- Insulating foot that holds one live copper contact of a 1000 V fuse base above an earthed steel channel.
- Datum: centre of the underside, z up. The contact lies flat at z = 26 and is 35 mm wide.
- Live side: two M5 screws from below at (-7, 0) and (10, 0), with heads and washers 11 mm across. They reach 10.8 mm, less a 1 mm washer, and must end 4.5 to 5 mm above the seat. Two 5 mm dowels at (6.5, ±11.5) enter 7.5 mm from above.
- Earthed side: four threaded steel inserts, 8 mm in diameter, enter 11.5 mm from below at x = -12 and 6, y = ±16.5.
- At least 20 mm over surfaces between the two sides.
- Loads: 32 N m about the vertical, 200 N upward. The contact may run 70 K above the air.
- It must not creep, burn or track.
- 40,000 a year.

Creep under hot, clamped copper rules out plastics, so this is steatite, dry pressed along z and fired.

Both live heads share one well, 32 x 12 mm and 21 mm deep. Its 5 mm roof sets the screws' reach at 10.8 - 1 - 5 = 4.8 mm above the seat, and the screws only compress it. From the captive washer the surface path to an insert is 0.5 + 18.8 + 6.5 = 25.8 mm.

Firing scatters sizes by about 1 %, which moves the inserts, 33 mm apart, by 0.17 mm each. Their holes are 8.4 mm and the dowels' 5.4 mm, so 0.2 mm of epoxy takes that up and leaves no play. The torque puts 32 N m / 23 mm = 1.4 kN on each dowel, or 37 MPa on the hole's wall.

Between dowel hole and insert hole 6.6 mm of solid ceramic remains. Four hollows beside the inserts even out the walls for firing. The top end edges have 5 mm chamfers.

The part in OpenSCAD (millimetres):

```openscad
// Block.

$fn = 96;

BLOCK_L = 40;
BLOCK_W = 51;
BLOCK_H = 26;
BLOCK_CHAMFER = 5;
BLOCK_R = 1.5;
GROOVE_D = 3.6;
GROOVE_H = 10;
GROOVE_PITCH = 20;
CERAMIC_HOLE_D = 6;  // room for the scatter of firing
LIVE_SCREWS = [[-7, 0], [10, 0]];
// one well for the live screws' heads: 25 of creepage to the inserts
WELL_L = 32;
WELL_W = 12;
WELL_H = 21;
WELL_R = 0.4;
EARTHED_SCREWS = [for (x = [-12, 6], y = [-16.5, 16.5]) [x, y]];  // set back from the channel's end
DOWELS = [[6.5, -11.5], [6.5, 11.5]];  // they key the contact against the terminal's torque
CEMENT_T = 0.2;  // epoxy round inserts and dowels; it takes up the scatter of firing and leaves no play
// hollows beside the inserts, for even walls
CORE_L = 4;
CORE_W = 13;
CORE_H = 15;
CORES = [for (x = [-3, 15], y = [-15.5, 15.5]) [x, y]];
STAND_OFF = 3.5;  // the inserts hold the block this far above the channel
LEAF_T = 2.5;
DOWEL_D = 5;  // m6
DOWEL_L = 10;
INSERT_D = 8;
INSERT_L = 15;
eps = 0.01;

module rounded_rectangle(l, w, r) {
    offset(r = r) square([l - 2 * r, w - 2 * r], center = true);
}

module body() {
    intersection() {
        rotate([90, 0, 0])
            linear_extrude(BLOCK_W, center = true)
                polygon([
                    [-BLOCK_L / 2, 0],
                    [BLOCK_L / 2, 0],
                    [BLOCK_L / 2, BLOCK_H - BLOCK_CHAMFER],
                    [BLOCK_L / 2 - BLOCK_CHAMFER, BLOCK_H],
                    [-BLOCK_L / 2 + BLOCK_CHAMFER, BLOCK_H],
                    [-BLOCK_L / 2, BLOCK_H - BLOCK_CHAMFER]
                ]);
        linear_extrude(BLOCK_H) rounded_rectangle(BLOCK_L, BLOCK_W, BLOCK_R);
    }
}

// round groove with a domed end
module groove() {
    rotate_extrude()
        intersection() {
            hull() {
                translate([0, GROOVE_H - GROOVE_D / 2]) circle(d = GROOVE_D);
                translate([-GROOVE_D / 2, -eps]) square([GROOVE_D, eps]);
            }
            translate([0, -eps]) square([GROOVE_D, GROOVE_H + 2 * eps]);
        }
}

// slot with a fillet round its ceiling
module well() {
    hull()
        for (s = [-1, 1])
            translate([s * (WELL_L - WELL_W) / 2, 0, 0])
                rotate_extrude()
                    hull() {
                        translate([0, -eps]) square([WELL_W / 2, eps]);
                        translate([0, WELL_H - WELL_R]) square([WELL_W / 2 - WELL_R, WELL_R]);
                        translate([WELL_W / 2 - WELL_R, WELL_H - WELL_R]) circle(WELL_R, $fn = 32);
                    }
}

difference() {
    body();

    for (x = [-1, 1], y = [-1, 1])
        translate([x * GROOVE_PITCH / 2, y * BLOCK_W / 2, 0]) groove();

    well();

    for (p = LIVE_SCREWS)
        translate([p[0], p[1], -eps]) cylinder(d = CERAMIC_HOLE_D, h = BLOCK_H + 2 * eps);

    for (p = EARTHED_SCREWS)
        translate([p[0], p[1], -eps])
            cylinder(r = INSERT_D / 2 + CEMENT_T, h = INSERT_L - STAND_OFF + CEMENT_T + eps);

    for (p = DOWELS)
        translate([p[0], p[1], BLOCK_H - (DOWEL_L - LEAF_T + CEMENT_T)])
            cylinder(r = DOWEL_D / 2 + CEMENT_T, h = DOWEL_L - LEAF_T + CEMENT_T + eps);

    for (p = CORES)
        translate([p[0], p[1], -eps])
            linear_extrude(CORE_H + eps) rounded_rectangle(CORE_L, CORE_W, BLOCK_R);
}
```
